This is the soundboard of a table-top dulcimer, 60 a year. With x from the nut, it covers a box from x = -9 to 726 mm between a head 34 mm wide and a tail cap 38 mm wide. The 2.5 mm sides must be held to their line: outer faces 14.9 mm off centre at the head, then straight at 16.5° outward, R208, 10° inward, R282, 13° outward, R158, 31° inward to 13.6 mm, with half-widths of 72.5 mm at x = 216, 52.9 at 370 and 85.8 at 562. A fretboard 25 mm wide is glued along the centre; its underside has a channel 13 mm wide from x = 30 to 575. Cross braces 6 mm wide sit inside at x = 231 and 586. Customers expect heart-shaped sound openings, and the air in the channel should join the box.

Cherry, 3 mm thick, is routed from a board with its grain lengthwise. Grooves 1 mm deep and 2.7 mm wide hold the sides; the edge overhangs them by 2 mm and is rounded at 1 mm. The tail end is 38 mm wide, to meet the cap.

Four hearts, tips toward the head, sit in pairs 37 mm either side of the centreline. The upper pair is 40 mm long from x = 182, the lower 47.5 mm from x = 530, in proportion to the two bouts. Each ends about 6 mm before a brace, so the wood behind the lobes is backed. The tips are rounded at 1 mm for a small cutter, and the outer rims at 1 mm.

Three slots, 13 mm wide like the channel, open it to the box: x = 35 to 215, 247 to 400 and 420 to 570. The fretboard hides them. The bridge between the first two leaves the upper brace a full glue face.

The part in FreeCAD (millimetres):

```python
"""Top."""

import FreeCAD as App
import Part
from FreeCAD import Vector
from math import cos, radians, sin, tan

HEAD_X = -9
TAIL_X = 726
PLATE_T, OVERHANG, PLATE_EDGE_R, FLARE_R = 3, 2, 1, 15
SIDE_T = 2.5
GROOVE_DEPTH, GROOVE_PLAY = 1, 0.1  # grooves in top and back hold the sides to the outline; the play is on each face
HEADINGS = (16.5, -10, 13, -31)  # of the outline's four straights, from head to tail
STRAIGHTS = (172, 70, 96)
BOUT_RADII = (210, 280, 160)  # upper bout, waist, lower bout
HEARTS = ((182, 40), (530, 47.5))  # x of the tip, length
HEART_Y, HEART_LOBE, HEART_LAP = 37, 0.22, 0.2  # a lobe's radius is a share of the length
HEART_TIP_R = 1
TAIL_BLOCK_L = 25
CHANNEL_W = 13
VENT_X = ((35, 215), (247, 400), (420, 570))  # slots that open the channel to the box
HEAD_W = 34
CAP_W = 38


def polar(length, heading):
    return Vector(length * cos(radians(heading)), length * sin(radians(heading)), 0)


def outline(inset=0, past=0):
    """The far half of the body's outline, moved inward by inset and drawn on past both ends: four straights and three arcs, closed along the centreline."""
    first = radians(HEADINGS[0])
    start = Vector(HEAD_X - past, HEAD_W / 2 - inset / cos(first) - past * tan(first), 0)
    at = start
    edges = []
    for i, (length, radius) in enumerate(zip(STRAIGHTS, BOUT_RADII)):
        if i == 0:
            length += inset * tan(first) + past / cos(first)
        bend = at + polar(length, HEADINGS[i])
        edges.append(Part.LineSegment(at, bend).toShape())
        turn = HEADINGS[i + 1] - HEADINGS[i]
        r = radius + (inset if turn > 0 else -inset)
        middle = bend + polar(2 * r * sin(radians(abs(turn) / 4)), HEADINGS[i] + turn / 4)
        at = bend + polar(2 * r * sin(radians(abs(turn) / 2)), HEADINGS[i] + turn / 2)
        edges.append(Part.Arc(bend, middle, at).toShape())
    tail = at + polar((TAIL_X + past - at.x) / cos(radians(HEADINGS[-1])), HEADINGS[-1])
    edges += Part.makePolygon([at, tail, Vector(TAIL_X + past, 0, 0), Vector(HEAD_X - past, 0, 0), start]).Edges
    return Part.Face(Part.Wire(edges))


def make_plate():
    """Top and back before the grooves; at the tail they flare out to the cap."""
    tail = Part.makeBox(TAIL_BLOCK_L, CAP_W / 2, PLATE_T, Vector(TAIL_X - TAIL_BLOCK_L, 0, 0))
    half = outline().extrude(Vector(0, 0, PLATE_T)).fuse(tail).removeSplitter()
    flare = [
        e
        for e in half.Edges
        if e.BoundBox.ZLength > PLATE_T / 2
        and TAIL_X - TAIL_BLOCK_L < e.CenterOfMass.x < TAIL_X - 1
        and 1 < e.CenterOfMass.y < CAP_W
    ]
    half = half.makeFillet(FLARE_R, flare)
    plate = half.fuse(half.mirror(Vector(0, 0, 0), Vector(0, 1, 0))).removeSplitter()
    rim = [e for e in plate.Edges if e.BoundBox.ZLength < 0.1 and e.BoundBox.XLength > 0.1]
    return plate.makeFillet(PLATE_EDGE_R, rim)


def make_heart(length):
    """A soundhole with its tip at the origin: two lobes, and two flanks that run into them."""
    r = HEART_LOBE * length
    x, y = length - r, r - HEART_LAP
    flank_r = (x**2 + (y + r) ** 2) / (2 * (y + r))
    flank_y = y + r - flank_r + (flank_r**2 - (x / 2) ** 2) ** 0.5  # halfway along the flank
    tip = Vector(0, 0, 0)
    dip = Vector(x + (r * r - y * y) ** 0.5, 0, 0)
    arcs = [
        Part.Arc(tip, Vector(x / 2, flank_y, 0), Vector(x, y + r, 0)),
        Part.Arc(Vector(x, y + r, 0), Vector(x + r, y, 0), dip),
        Part.Arc(dip, Vector(x + r, -y, 0), Vector(x, -y - r, 0)),
        Part.Arc(Vector(x, -y - r, 0), Vector(x / 2, -flank_y, 0), tip),
    ]
    heart = Part.Face(Part.Wire([arc.toShape() for arc in arcs])).extrude(Vector(0, 0, PLATE_T))
    return heart.makeFillet(HEART_TIP_R, [e for e in heart.Edges if e.BoundBox.XMax < 0.1])


def make_groove(play=GROOVE_PLAY):
    """The far side's groove; it runs out past both ends of the plate."""
    outer = outline(OVERHANG - play, past=SIDE_T).extrude(Vector(0, 0, GROOVE_DEPTH))
    inner = outline(OVERHANG + SIDE_T + play, past=SIDE_T).extrude(Vector(0, 0, GROOVE_DEPTH))
    return outer.cut(inner).translated(Vector(0, 0, PLATE_T - GROOVE_DEPTH))


def make_back():
    """The outer face lies on z = 0."""
    groove = make_groove()
    # half a turn about the groove's mid-height takes it to the near side
    near_groove = groove.rotated(Vector(0, 0, PLATE_T - GROOVE_DEPTH / 2), Vector(1, 0, 0), 180)
    return make_plate().cut(groove).cut(near_groove)


def make_vent(start, end):
    r = CHANNEL_W / 2
    x1, x2 = start + r, end - r
    edges = [
        Part.LineSegment(Vector(x1, -r, 0), Vector(x2, -r, 0)).toShape(),
        Part.Arc(Vector(x2, -r, 0), Vector(end, 0, 0), Vector(x2, r, 0)).toShape(),
        Part.LineSegment(Vector(x2, r, 0), Vector(x1, r, 0)).toShape(),
        Part.Arc(Vector(x1, r, 0), Vector(start, 0, 0), Vector(x1, -r, 0)).toShape(),
    ]
    return Part.Face(Part.Wire(edges)).extrude(Vector(0, 0, PLATE_T))


top = make_back()
for x, length in HEARTS:
    heart = make_heart(length)
    for y in (-HEART_Y, HEART_Y):
        top = top.cut(heart.translated(Vector(x, y, 0)))

outer_face = min(top.Faces, key=lambda f: f.CenterOfMass.z)
rims = [w for w in outer_face.Wires if not w.isSame(outer_face.OuterWire)]
top = top.makeFillet(PLATE_EDGE_R, [edge for rim in rims for edge in rim.Edges])

for start, end in VENT_X:
    top = top.cut(make_vent(start, end))

result = top
Part.show(result)
```
